A drone's battery plug needs a firm place at the rear left, where a hand can push it home with 40 N along y. From the middle of the battery carrier's upper face (x left, y rear, z up, mm), the supports are two 5 mm spacers at (±13.5, 69) in a gap 6 high. The carrier below and the frame above are 33 wide there and end at y = 72.5. The plug's mouth lies at (38, 60, −2), facing forward; its body is 15.6 × 8, with a flange 27 wide and 2 thick at the mouth and two 2.2 mm tapping screws 21.5 apart. Two 3.2 mm leads leave its rear and climb to the frame near the centreline, and must be kept from propellers turning about 30 above. The yearly need is 200, with no tooling.

The plug hangs 24.5 outside the nearer spacer, so a push gives 40 × 24.5 = 980 N mm there. I use a beam 5.6 high, threaded on both spacers by 5.2 eyes. It is 10 deep, and a web makes it 13 at the nearer eye. With the hole taken out, that section sees about 9 MPa nominal; the peak at the rim is higher and should be proved by a push test on the plug, rearward as in use. The beam has 0.4 of play in the gap: a print slightly over 6 high would keep the plates off the metal spacers, and the screws would clamp plastic and could work loose. Powder printing holds about 0.3 either way, so a beam drawn 5.8 high could still come out at 6.1; at 5.6 it stays within 5.9, for 7% more stress than one that fills the gap. The push runs along y into the spacers, so the beam needn't be clamped.

Outboard, the beam flows into a yoke, 13 high and 7 thick, with an opening 0.2 larger all round than the plug. The flange bears on its front face, so the mating push goes into the yoke and not into the screws. Their pilots are 1.7.

A tongue behind the beam has two 4 mm holes that lead the wires up near the centreline and hold them low. PA12 powder printing makes this branching shape without a mould.

The model, in CadQuery:

```python
"""Plug holder. A deep beam on the rear carrier spacers, which flows into a yoke for the plug's flange, and a tongue for its leads; z = 0 is the carrier's top."""

import cadquery as cq

POST_D = 5
EDGE_BREAK = 0.3
CORNER_R = 1.5  # the knees where the beam turns towards the yoke
PRINT_PLAY = 0.2  # more on each printed clearance hole
TAPPING_D = 2.2
TAPPING_PILOT = 1.7
BODY_W = 33
CARRIER_T = 2
BODY_POST_X, BODY_POST_Y = 13.5, 69
CARRIER_GAP = 6
BEAM_H = CARRIER_GAP - 2 * PRINT_PLAY  # the plates must clamp the metal spacers, never the print
BATTERY_H = 40
STRAP_T = 1
PAD_T = 3
PLUG_W = 15.6
PLUG_H = 8
PLUG_AT = (38, 60, 44)  # the mouth of the craft's plug, its height taken from the floor under the standing drone: finger and thumb draw the other half straight out, 12 from the pack and 10 from a strap
FLANGE_W, FLANGE_T, FLANGE_PITCH = 27, 2, 21.5
BEAM_W, EYE_BORE, WEB_BACK = 10, POST_D + PRINT_PLAY, 8  # the plug's holder: a beam on both rear spacers, deepened by a web at the nearer one
YOKE_T, YOKE_H, KNEE_X, YOKE_BLEND = 7, 13, 17.5, 4
TONGUE_W, TONGUE_T, GUIDE_X, GUIDE_Y, GUIDE_D = 15, 2.5, 3.5, 84, 4  # its tongue keeps both leads below the propellers
Z_BATTERY = STRAP_T
Z_CARRIER = Z_BATTERY + BATTERY_H + PAD_T


def four(x, y):
    return [(x, -y), (-x, -y), (-x, y), (x, y)]


BODY_POSTS = four(BODY_POST_X, BODY_POST_Y)

x, y, z = PLUG_AT[0], PLUG_AT[1] + FLANGE_T, PLUG_AT[2] - Z_CARRIER - CARRIER_T
inner, outer, low, high = x - FLANGE_W / 2, x + FLANGE_W / 2, z - YOKE_H / 2, z + YOKE_H / 2
front, back = BODY_POST_Y - BEAM_W / 2, BODY_POST_Y + BEAM_W / 2

side = (
    cq.Workplane("XZ", origin=(0, y, 0))
    .polyline([(-BODY_W, 0), (KNEE_X, 0), (inner, low), (outer, low), (outer, high), (inner, high), (KNEE_X, BEAM_H), (-BODY_W, BEAM_H)])
    .close()
    .extrude(-BODY_W)
)
side = side.edges("|Y").filter(lambda e: e.Center().x > KNEE_X + 1).fillet(YOKE_BLEND)
side = side.edges("|Y").filter(lambda e: abs(e.Center().x - KNEE_X) < 0.01).fillet(CORNER_R)

mouth = (
    cq.Workplane("XZ", origin=(x, y, z))
    .rect(PLUG_W + 2 * PRINT_PLAY, PLUG_H + 2 * PRINT_PLAY)
    .extrude(-BODY_W)
    .edges("|Y")
    .fillet(0.5)
)
pilots = (
    cq.Workplane("XZ", origin=(x, y, z))
    .pushPoints([(-FLANGE_PITCH / 2, 0), (FLANGE_PITCH / 2, 0)])
    .circle(TAPPING_PILOT / 2)
    .extrude(-BODY_W)
)

plan = (
    cq.Workplane("XY")
    .polyline([(-BODY_POST_X, front), (KNEE_X, front), (inner - 1, y), (outer + 1, y), (outer + 1, y + YOKE_T), (inner + YOKE_BLEND, y + YOKE_T),
               (BODY_POST_X, BODY_POST_Y + WEB_BACK), (0, back), (-BODY_POST_X, back)])
    .close()
    .extrude(YOKE_H, both=True)
    .edges("|Z")
    .filter(lambda e: -1 < e.Center().x < outer and e.Center().y > y + 1)
    .fillet(YOKE_BLEND)
)
eye = cq.Workplane("XY").pushPoints([BODY_POSTS[2]]).circle(BEAM_W / 2).extrude(YOKE_H, both=True)

tongue = (
    cq.Workplane("XY", origin=(0, (BODY_POST_Y + GUIDE_Y + GUIDE_D) / 2, 0))
    .rect(TONGUE_W, GUIDE_Y + GUIDE_D - BODY_POST_Y + 1)
    .extrude(TONGUE_T)
    .edges("|Z")
    .fillet(2)
)

holder = side.cut(mouth).cut(pilots).intersect(plan.union(eye)).union(tongue)
holder = (
    holder.copyWorkplane(cq.Workplane("XY", origin=(0, 0, BEAM_H)))
    .pushPoints(BODY_POSTS[2:])
    .hole(EYE_BORE)
)
holder = (
    holder.copyWorkplane(cq.Workplane("XY", origin=(0, 0, BEAM_H)))
    .pushPoints([(GUIDE_X, GUIDE_Y), (-GUIDE_X, GUIDE_Y)])
    .hole(GUIDE_D)
)

result = (
    holder.edges("%CIRCLE")
    .filter(lambda e: e.IsClosed() and e.radius() > TAPPING_D / 2)
    .chamfer(EDGE_BREAK)
)
```
